On a dividing head this plate gives the crank its exact stopping places, in circles of 37, 39, 41, 43, 47 and 49 holes. It is centred on a 19.96 mm spigot and seats on a 37 mm face with three M4 holes on a 30 mm circle; the crank's needle is 2.92 mm thick, enters 2.2 mm deep and can be set anywhere from 15.5 to 48 mm from the axis. Two sector arms, with rings of 20 mm radius round the spigot, turn flat on the plate's front, and 1,200 plates are needed a year.

The needle asks for 3 mm holes, a stock drill size. The smallest count goes on the innermost circle: 37 holes at 23.5 mm radius are 3.99 mm apart and leave about 1 mm of steel between them. Forty-nine there would be 3.0 mm apart, with practically no steel between them.

Each further circle lies 4.5 mm out, which leaves 1.5 mm between rows and puts the last at 46 mm, within the needle's reach. A 98 mm plate closes round that. One hole of every circle lies on a common radius, as a starting row.

The plate is 5 mm thick, with blind holes 3.5 mm deep. The M4 screws are countersunk so that the arms pass over them, and their 9.2 mm mouths end inside the arms' rings. It is C45, turned and then drilled.

The model, in FreeCAD:

```python
"""Hole plate."""

import math

import FreeCAD as App
import Part
from FreeCAD import Vector

TILT = 47.5
ROW_AT = 177
EDGE, SUNK_M4 = 0.5, 9.2  # broken edges; countersink for ISO 10642
CUP_AT = 25
PLATE_D = 98
PLATE_T = 5
PLATE_PCD = 30
SPIGOT_D = 20
CIRCLES = (37, 39, 41, 43, 47, 49)
FIRST_R = 23.5
CIRCLE_STEP = 4.5
HOLE_D = 3
HOLE_DEEP = 3.5


def polar(radius, start, count, z):
    angles = [math.radians(start + i * 360 / count) for i in range(count)]
    return [Vector(radius * math.cos(a), radius * math.sin(a), z) for a in angles]


plate = Part.makeCylinder(PLATE_D / 2, PLATE_T).cut(
    Part.makeCylinder(SPIGOT_D / 2, PLATE_T)
)
# Both bottom edges and the outer top edge
rims = [
    e
    for e in plate.Edges
    if isinstance(e.Curve, Part.Circle)
    and (e.Curve.Center.z < PLATE_T / 2 or e.Curve.Radius > SPIGOT_D)
]
plate = plate.makeChamfer(EDGE, rims)

holes = []
for k, count in enumerate(CIRCLES):
    for p in polar(FIRST_R + k * CIRCLE_STEP, 0, count, PLATE_T - HOLE_DEEP):
        holes.append(Part.makeCylinder(HOLE_D / 2, HOLE_DEEP, p))
plate = plate.cut(holes)

# Clearance holes and countersinks for ISO 10642 M4.
sunk_r = SUNK_M4 / 2  # also the depth of the 90 degree cone
for p in polar(PLATE_PCD / 2, CUP_AT + 60 + TILT - ROW_AT, 3, 0):
    plate = plate.cut(Part.makeCylinder(4.5 / 2, PLATE_T, p))
    plate = plate.cut(
        Part.makeCone(0, sunk_r, sunk_r, p + Vector(0, 0, PLATE_T - sunk_r))
    )

result = plate
Part.show(result)
```
